A pair of magnet discs, 6 mm across, moves up and down above a steel pole. If they touch the pole they lock on, and the coil can't push them off again. Your piece is the stop that prevents this.

The pole is 6 mm in diameter with a 0.3 mm chamfer. Counting up from its face, a joining layer 5 mm across takes the first 0.2 mm; your piece stands on that. The magnets must come to rest at 2.5 mm, flat, and stay there by their own pull until the current reverses.

The drive pulls them with up to 185 mN at mid-stroke and harder near the pole, and they can arrive at about half a metre a second, with 0.45 g behind them. The pole can reach 73 °C. Neighbouring film legs swing in to 6 mm from the axis, so keep within a radius of 5 mm. One per robot, five robots a year.

The stop has to be non-magnetic, or it would only lengthen the pole. Printed resin that keeps its shape at 73 °C is enough: even ten times the mid-stroke 185 mN on a 6 mm face is 1.85/28 = 0.07 MPa, and a landing brings only ½ × 0.45 g × (0.5 m/s)² = 0.06 mJ.

Its height is the one size that matters. Of the 2.5 mm gap, 0.2 mm is the joining layer, so the piece is 2.3 mm tall. It prints standing on the face that is joined to the pole.

The diameter is 6 mm, equal to pole and magnets. The discs then land on a full face and sit flat, and the piece stays 3 mm clear of the legs' nearest swing. It is a plain cylinder with no hole or step, and it can be fitted either way up.

The model, in CadQuery:

```python
"""Coil cap. Keeps the two magnet discs so far from the steel pole that the coil can always push them off.

z = 0 is the cap's lower face, which stands on the joining layer (TAPE_T), 0.2 mm above the pole's face.
"""

import cadquery as cq

TAPE_T = 0.2
CAP_D, CAP_GAP = 6, 2.5

cap = cq.Workplane("XY").circle(CAP_D / 2).extrude(CAP_GAP - TAPE_T)

result = cap
```
